Rain that runs down a car charging connector must not enter the handle along the nose, and this part closes that gap. The nose has a stub 53.4 mm across, with a flat 19.7 mm from its centre and 3.8 mm corner radii, and the handle's two halves close round it from opposite sides. A rebate in the halves leaves 1.55 mm between stub and handle, over a length of 2.45 mm from the nose's shoulder. The part is laid on the stub first and must stay there while the halves are brought together; after that nothing moves, at -25 to +40 °C, and we use 20,000 a year.

A 2 mm round cord suits this gap. Squeezed to about 1.56 mm it gives up 22%, enough to press on stub and handle all round. Its section is 3.14 mm² and the space has 1.56 x 2.45 = 3.8 mm², so it is 82% full and the rubber still has somewhere to go when the halves close.

I mould the ring to the stub's outline, flat included. A plain round ring stretched over that shape would be pulled straight across the flat with almost no pressure on it, and could slip out of place. The inside is about 0.4 mm smaller than the stub, so the ring holds itself there during assembly.

Silicone stays elastic at -25 °C. The ring is pressed in a mould parted at its middle, as O-rings are. The flash then lies on the sealing lines, so it has to be kept thin and trimmed.

The model, in OpenSCAD:

```openscad
// Nose gasket. Lies on the nose's spigot; the handle's halves squeeze it as they close.
// z = 0 is the middle of the cord, 1.2 mm from the nose's shoulder.

$fn = 96;

WELL_D = 51.8;
WELL_FLAT = 18.9;
SPIGOT = 0.8;
NOSE_CORD = 2;
NOSE_SEAT = 1.55;

// Stations along an arc, each as [centre x, centre y, radius, angle].
function arc(x, y, r, from, to, steps) =
    [for (i = [0 : steps - 1]) [x, y, r, from + (to - from) * i / steps]];

// A circle WELL_D across with a flat WELL_FLAT from its centre, grown by so much,
// with the flat's corners rounded. Grown by SPIGOT, it is the stub's outline.
function flatted(grow) =
    let (
        r = WELL_D / 2 + grow,
        corner = 3 + grow,
        y = WELL_FLAT + grow - corner,
        a = asin(y / (r - corner)),
        x = (r - corner) * cos(a)
    )
    concat(
        arc(x, y, corner, a, 90, $fn / 4),
        // The flat runs between the two corners.
        [[x, y, corner, 90]],
        arc(-x, y, corner, 90, 180 - a, $fn / 4),
        arc(0, 0, r, 180 - a, 360 + a, 2 * $fn)
    );

// A round cord of diameter d laid along a closed outline.
module cord(outline, d) {
    n = len(outline);
    m = $fn;
    points = [
        for (s = outline, j = [0 : m - 1])
            let (t = 360 * j / m, r = s[2] + d / 2 * cos(t))
            [s[0] + r * cos(s[3]), s[1] + r * sin(s[3]), d / 2 * sin(t)]
    ];
    faces = [
        for (i = [0 : n - 1], j = [0 : m - 1])
            let (i2 = (i + 1) % n, j2 = (j + 1) % m)
            [i * m + j, i * m + j2, i2 * m + j2, i2 * m + j]
    ];
    polyhedron(points = points, faces = faces, convexity = 4);
}

outline = flatted(SPIGOT + NOSE_SEAT / 2);
d = NOSE_CORD;

cord(outline, d);
```
